Behind this cover a panelboard's feeder cables end in live lugs. It continues the dead front from the breaker plate to the lower end of the door opening.
- Datum: the middle of the seam with that plate, on their common front face; y toward the feeder, z outward.
- The plate is 276 mm wide and 1.5 mm thick, with 5.4 mm screw holes at x = ±106.5, y = -14.
- Brackets under the plate fill x = ±77 to ±95.5, up to y = -15.5.
- Side channels bear on x = ±138, with 10-32 screws at y = 112.5, z = -12.5.
- A frame leg on the removable front hangs at y = 144 to 145.2, down to z = 13. No straight gap may remain beside it.
- Live screws reach z = -20 near y = -8; keep 12.7 mm from them.
- Two labels, 190 x 36 and 166 x 65 mm, need a flat face.
- Earthed; dry rooms; 4,000 a year.

The cover must lie flush with the breaker plate, yet be screwed to it from the front. So its edge steps down by one sheet thickness into a tongue that reaches 22 mm under the plate. It is 1.5 mm DC01 steel, punched, folded and powder coated. Its threads, and the screws' seats on the plate and the channels, are masked from the powder, so that the screws earth the cover.

Two notches in the tongue clear the brackets by 2 mm at the sides and 1.5 mm at the end. The tongue's underside is at z = -3, which leaves 17 mm to the live screws.

At the far end the sheet turns outward and rises 24 mm. Its inner face is at y = 148, so it stands 2.8 mm behind the frame's leg and overlaps it by 11 mm. The front can still be lifted away.

The sides fold back 20 mm for the channels' screws. Tongue and end wall stop 4 mm short of each side, so the bends don't meet at the corners. Extruded holes give the 10-32 threads 2.8 mm of length. The face between stays plain for the labels.

CAD program (build123d, mm):

```python
"""Lug cover."""

from itertools import pairwise
from math import atan2, cos, degrees, dist, radians, sin, tan
from build123d import *

UP = (Align.CENTER, Align.CENTER, Align.MIN)
SIDES = (-1, 1)
NO_10 = (4.83, 0.794)
COLLAR_H = 1.3  # extruded holes in sheet
ROWS_Y = 21
RAIL_WEB = 116
FACE_Z, FACE_T, FACE_W, FACE_FLANGE = 117, 1.5, 276, 20
CENTRE_L = 487
FIXING_AT, LAP_SCREW_AT = (85, 218), (106.5, 229.5)  # from the middle of the breaker plate
COVER_END_Y, COVER_LAP, COVER_WALL_Z = 372, 22, 141
COVER_RELIEF, SEAM_GAP = 4, 0.5
JOGGLE_L, JOGGLE_RELIEF = 5.5, 7.5  # the cover lies flush, and steps down under the breaker plate
TONGUE_X = FACE_W / 2 - COVER_RELIEF
SIDE_SCREW_Z, SIDE_SCREW_Y = 104.5, (-335, -150, 150, 335)
BRACKET_W = 20
BRACKET_T = 2
TOE_PLAY = 0.2
BRACKET_X = (77, 93.5, RAIL_WEB + TOE_PLAY)  # tab, web and toe
TAB_NOTCH_X, TAB_NOTCH_Y = (BRACKET_X[0] - BRACKET_T, BRACKET_X[1] + 2 * BRACKET_T), FIXING_AT[1] + BRACKET_W / 2 + FACE_T - CENTRE_L / 2


def way(angle):
    return Vector(cos(radians(angle)), sin(radians(angle)))


def strip_section(plane, start, heading, steps, t):
    """Section of a bent strip, whose metal lies left of the path. Steps: (flat, bend to the left, inner radius)."""
    here = Vector(start)
    with BuildSketch(plane) as section:
        with BuildLine():
            Line(here, here + way(heading + 90) * t)
            for flat, bend, radius in steps:
                left, ahead = way(heading + 90), here + way(heading) * flat
                Line(here, ahead)
                Line(here + left * t, ahead + left * t)
                here = ahead
                if bend:
                    reach = radius + t if bend > 0 else -radius
                    centre = here + left * reach
                    for r in (reach, reach - t):
                        ThreePointArc(*[centre - way(heading + 90 + bend * k) * r for k in (0, 0.5, 1)])
                    heading += bend
                    here = centre - way(heading + 90) * reach
            Line(here, here + way(heading + 90) * t)
        make_face()
    return section.sketch


def folded(plane, corners, t):
    """Section of a sheet folded at these corners, to an inner radius of one thickness; its metal lies to their left."""
    legs = list(pairwise(corners))
    headings = [degrees(atan2(b[1] - a[1], b[0] - a[0])) for a, b in legs]
    bends = [(b - a + 180) % 360 - 180 for a, b in pairwise(headings)] + [0]
    setbacks = [0] + [(2 * t if bend > 0 else t) * tan(radians(abs(bend) / 2)) for bend in bends]
    steps = [(dist(*leg) - setbacks[k] - setbacks[k + 1], bends[k], t) for k, leg in enumerate(legs)]
    return strip_section(plane, corners[0], headings[0], steps, t)


def block(xs, ys, z, high, draft=0, mode=Mode.ADD):
    """A wall, pad or pocket between two x and two y, which rises from z (or hangs, if high is negative) with draft."""
    wide, long, lean = abs(xs[1] - xs[0]), abs(ys[1] - ys[0]), abs(high) * tan(radians(draft))
    with Locations((sum(xs) / 2, sum(ys) / 2, z + high / 2)):
        Wedge(wide, abs(high), long, lean, lean, wide - lean, long - lean, rotation=(90 if high > 0 else -90, 0, 0), mode=mode)


def handed(side, pair):
    return side * pair[0], side * pair[1]


def collars(places, toward, t):
    """Extruded holes, tapped 10-32, which stand on the sheet at these places."""
    with Locations(*[Plane(place, z_dir=toward) for place in places]):
        Cylinder((NO_10[0] + t) / 2, COLLAR_H, align=UP)
        Cylinder(NO_10[0] / 2, 2 * (t + COLLAR_H), mode=Mode.SUBTRACT)


def face_pan(ys, deep):
    """The dead front's section, with both edges turned down, between two y. z = 0 is its face."""
    x = FACE_W / 2
    extrude(folded(Plane.XZ.offset(-ys[0]), [(x, -deep), (x, 0), (-x, 0), (-x, -deep)], FACE_T), ys[1] - ys[0], dir=(0, 1, 0))


seam = CENTRE_L / 2 - ROWS_Y

end = COVER_END_Y - seam
path = [(-COVER_LAP, -2 * FACE_T), (SEAM_GAP, -2 * FACE_T), (SEAM_GAP + JOGGLE_L, -FACE_T), (end, -FACE_T), (end, COVER_WALL_Z - FACE_Z)]
with BuildPart() as cover:
    face_pan((JOGGLE_RELIEF, end - COVER_RELIEF), FACE_FLANGE)
    extrude(folded(Plane.YZ, path, FACE_T), TONGUE_X, both=True)
    for side in SIDES:
        # Room for the bracket's tab
        block(handed(side, TAB_NOTCH_X), (-COVER_LAP, TAB_NOTCH_Y), -FACE_T, -FACE_T, mode=Mode.SUBTRACT)
        collars([(side * LAP_SCREW_AT[0], LAP_SCREW_AT[1] - CENTRE_L / 2, -2 * FACE_T)], (0, 0, -1), FACE_T)
        collars([(side * (FACE_W / 2 - FACE_T), SIDE_SCREW_Y[-1] - seam, SIDE_SCREW_Z - FACE_Z)], (-side, 0, 0), FACE_T)

result = cover.part
```
